- Gives a skid-steered rover its grip on soil, rubble and concrete.
- Datum: the middle plane on the wheel axis. The ground is 64 mm below the axis, which the rover's clearance fixes.
- Rim: a 59 mm seat on each side, in a groove 3.1 mm wide whose outer face is at ±21.5 mm. The lips outside are 68 mm across and end at ±24 mm. The tyre is glued there and must stretch over a lip.
- A foam ring inside carries the tread: 115.4 mm across, 59.6 mm bore, 54 mm wide.
- The body's nearest edge is 39 mm from the middle plane.
- Load: 37 N of weight, 1.4 N m of torque, and sideways scrubbing at every turn.
- 1,200 a year, for left and right wheels alike.

Scrubbing turns call for a tough rubber that grips, so I take natural rubber. The foam carries the weight, which lets the skin be thin: 2 mm under the tread and at the sidewalls.

Two rows of 16 chevron lugs, 4 mm high, are staggered by half a pitch, so a new lug meets the ground every 12.6 mm. Two sipes, 1.4 mm wide and 2.4 mm deep, let each bar flex. The bars run over the shoulder into sidewall pads, which grip in ruts. They make the tyre 67 mm wide and leave 5.5 mm to the body.

The beads are 3 mm wide with a 59 mm bore, and stretch 15% to pass the 68 mm lip. Both sides have the same beads, so one tyre fits left and right wheels.

The hollow is far wider than its opening. The tyre is therefore compression moulded over a loose core that comes out in pieces, with segments round the tread.

The part in CadQuery (millimetres):

```python
"""Tyre."""

from math import cos, radians, sin, sqrt
import cadquery as cq

TYRE_R = 64
LUG_H, LUGS, CARCASS = 4, 16, 2
SIDEWALL_Z, PAD_Z, SHOULDER_R, PAD_R = 31.5, 33.5, 57.5, 43.5
SIPES, SIPE_W, SIPE_DEPTH = (9.5, 22.8), 1.4, 2.4
BAR_BACK = [(5.6, 9), (-1.6, 21.5), (-3.5, 29)]
BAR_FRONT = [(3.5, 31), (6.6, 20.5), (15.5, 9)]
TIP_BLOCK, TIP_LEAD = [(-1.3, 0.3), (-10.2, 9.4), (0.2, 9.4), (9.7, 0.3)], 16
POCKET_RS, POCKET_SIZE, POCKET_DEPTH = (47.5, 52.3), 3.2, 1.4
BEAD_W = 3
RIM_Z = 24
LIP_R = 34
LIP_T = 2.5
SEAT_R = 29.5
BEAD_Z = RIM_Z - LIP_T


def lug_top(z):
    """The radius of the tread's crown, z from the tyre's middle."""
    crown = (PAD_Z ** 2 + (TYRE_R - SHOULDER_R) ** 2) / (2 * (TYRE_R - SHOULDER_R))
    return TYRE_R - crown + sqrt(crown ** 2 - z ** 2)


def tyre_section(edge, under, shoulder_end, bulge_mid, bulge_end, bead):
    """A closed section, the same above and below the tyre's middle, its crown `under` below the lugs' tops."""
    crown_end, crown_mid = (lug_top(edge) - under, edge), (TYRE_R - under, 0)
    crown = cq.Edge.makeThreePointArc(
        cq.Vector(crown_end[0], -edge, 0), cq.Vector(*crown_mid, 0), cq.Vector(*crown_end, 0)
    )
    shoulder = cq.Edge.makeTangentArc(
        cq.Vector(*crown_end, 0), crown.tangentAt(1), cq.Vector(*shoulder_end, 0)
    )
    middle = shoulder.positionAt(0.5)
    shoulder_mid = (middle.x, middle.y)

    def low(point):
        return (point[0], -point[1])

    return (
        cq.Workplane("XZ")
        .moveTo(SEAT_R, -bead[1])
        .lineTo(*low(bead))
        .lineTo(*low(bulge_end))
        .threePointArc(low(bulge_mid), low(shoulder_end))
        .threePointArc(low(shoulder_mid), low(crown_end))
        .threePointArc(crown_mid, crown_end)
        .threePointArc(shoulder_mid, shoulder_end)
        .threePointArc(bulge_mid, bulge_end)
        .lineTo(*bead)
        .lineTo(SEAT_R, bead[1])
        .close()
    )


def carcass_section():
    """All that the tyre's outer skin encloses, down to the bead seats."""
    return tyre_section(
        SIDEWALL_Z - 3.5,
        LUG_H,
        (51.5, SIDEWALL_Z),
        (41.5, SIDEWALL_Z - 1),
        (LIP_R + 0.2, RIM_Z),
        (LIP_R + 0.2, BEAD_Z),
    )


def hollow_section():
    """The room inside the tyre."""
    return tyre_section(
        SIDEWALL_Z - 4,
        LUG_H + CARCASS,
        (51.2, SIDEWALL_Z - CARCASS),
        (42.3, SIDEWALL_Z - CARCASS - 0.9),
        (LIP_R + 2.3, RIM_Z - 0.7),
        (LIP_R + 1.5, BEAD_Z - BEAD_W),
    )


def chevron_bar():
    """One lug: a pointed block at the crown, a curved bar with two sipes, and a pocketed pad on the sidewall."""
    lead = cq.Vector(cos(radians(TIP_LEAD)), sin(radians(TIP_LEAD)), 0)
    bar = (
        cq.Workplane("YZ")
        .workplane(offset=PAD_R - 2)
        .moveTo(*BAR_BACK[0])
        .threePointArc(*BAR_BACK[1:])
        .lineTo(BAR_BACK[-1][0], PAD_Z + 1)
        .lineTo(BAR_FRONT[0][0], PAD_Z + 1)
        .lineTo(*BAR_FRONT[0])
        .threePointArc(*BAR_FRONT[1:])
        .close()
        .extrude(TYRE_R - PAD_R + LUG_H)
    )
    tip = (
        cq.Workplane(cq.Plane(lead * (TYRE_R - 3 * LUG_H), cq.Vector(-lead.y, lead.x, 0), lead))
        .polyline(TIP_BLOCK)
        .close()
        .extrude(4 * LUG_H)
    )
    profile = (
        cq.Sketch()
        .polygon([
            (TYRE_R, 0), (TYRE_R, SIPES[0]), *[(lug_top(z) + 0.2, z) for z in (*SIPES, PAD_Z - 1.5)],
            (SHOULDER_R - 1.5, PAD_Z), (PAD_R + 1, PAD_Z), (PAD_R - 0.5, SIDEWALL_Z - 1.5), (52, 20),
            (TYRE_R - LUG_H - 3, 0), (TYRE_R, 0),
        ])
        .push([(lug_top(z), z) for z in SIPES])
        .rect(2 * SIPE_DEPTH, SIPE_W, mode="s")
        .reset()
    )
    envelope = (
        cq.Workplane("XZ")
        .placeSketch(profile)
        .revolve(60, (0, 0, 0), (0, 1, 0))
        .rotate((0, 0, 0), (0, 0, 1), -20)
    )
    pockets = (
        cq.Workplane("XY", origin=(0, 0, PAD_Z))
        .pushPoints([(r, 0) for r in POCKET_RS])
        .rect(POCKET_SIZE, POCKET_SIZE)
        .extrude(-POCKET_DEPTH)
    )
    return bar.union(tip).intersect(envelope).cut(pockets)


def tyre_outside():
    """The carcass with both rows of lugs, half a pitch apart, before it is hollowed."""
    bar = chevron_bar()
    other_hand = bar.mirror("XY")
    skin = carcass_section().revolve(360, (0, 0, 0), (0, 1, 0))
    lugs = []
    for i in range(LUGS):
        angle = i * 360 / LUGS
        lugs += bar.rotate((0, 0, 0), (0, 0, 1), angle).solids().vals()
        lugs += other_hand.rotate((0, 0, 0), (0, 0, 1), angle + 180 / LUGS).solids().vals()
    return cq.Workplane(obj=skin.val().fuse(*lugs).clean())


hollow = hollow_section().revolve(360, (0, 0, 0), (0, 1, 0))

result = tyre_outside().cut(hollow)
```
